This is the top plate of an indoor research rover, which carries a laser scanner and either a laptop or, in its place, up to 30 N of other instruments. From the body's centre, with y to the rear, it lies on two side flanges that are flat from x = ±118 to ±130.5 and run to y = ±159; beyond y = ±160 the body slopes away, and its sides are at x = ±134. The scanner is 76 mm across, sits at x = −10, y = −114, and takes four M3 screws from below on a 40 mm square. The 1.85 kg laptop stands on 2 mm feet, 232 mm long, at y = −3 and 134. Instruments need a spare 60 mm square of M3 fixings at the centre, and leads with plugs up to 25 mm across must pass near it. It is handled daily, indoors; 100 a year.

Sag under the instruments sets the thickness. With 30 N along the middle of the 247 mm between screw rows, a 2 mm sheet 320 mm long sags 30 × 247³ / (48 × 70,000 × 213) = 0.6 mm. At 1.5 mm thick it would sag 1.5 mm.

The deck is a flat 262 × 320 mm plate of 5052-H32, cut by laser. It ends where the body begins to slope and stays 3 mm inside each side. Eight 3.4 mm holes at x = ±123.5 fall near the middle of the flanges. They suit low button heads, 1.65 mm high, which fit under the laptop.

A 30 mm port at y = 50 passes the plugs. The laptop stands only 2 mm above it, too low for a lead, so the port serves only with the laptop off. Hands and leads touch the edges, so a router breaks the outline and the port before powder coating. All holes are clearance holes, so none needs masking.

CAD program (FreeCAD, mm):

```python
"""Deck."""

import FreeCAD as App
import Part
from FreeCAD import Vector

SIDES = (1, -1)
CLEAR = {3: 3.4, 4: 4.5, 5: 5.5, 8: 8.4}
DECK_T = 2
BEND_R = 2
DECK_X, DECK_Y = 131, 160
DECK_SCREW_X, DECK_HOLES = 123.5, (-147, -49, 49, 147)
PORT_D, PORT_Y, MOUNT_SQUARE = 30, 50, 60  # cable port and four spare mounting holes, under the laptop
LIDAR_AT = (-10, -114)
LIDAR_BOLTS = 40


def grid(x, y, middle=(0, 0)):
    return [(middle[0] + i * x, middle[1] + j * y) for i in (-1, 1) for j in (-1, 1)]


def moved(points, by):
    return [(x + by[0], y + by[1]) for x, y in points]


LIDAR_HOLES = grid(LIDAR_BOLTS / 2, LIDAR_BOLTS / 2)

deck = Part.makeBox(2 * DECK_X, 2 * DECK_Y, DECK_T, Vector(-DECK_X, -DECK_Y, 0))
corners = [e for e in deck.Edges if abs(e.CenterOfMass.z - DECK_T / 2) < 1e-6]
deck = deck.makeFillet(BEND_R, corners)

points = [(side * DECK_SCREW_X, y) for side in SIDES for y in DECK_HOLES]
points += moved(LIDAR_HOLES, LIDAR_AT) + grid(MOUNT_SQUARE / 2, MOUNT_SQUARE / 2)
holes = [Part.makeCylinder(CLEAR[3] / 2, DECK_T + 2, Vector(x, y, -1)) for x, y in points]
holes.append(Part.makeCylinder(PORT_D / 2, DECK_T + 2, Vector(0, PORT_Y, -1)))

result = deck.cut(holes)
Part.show(result)
```
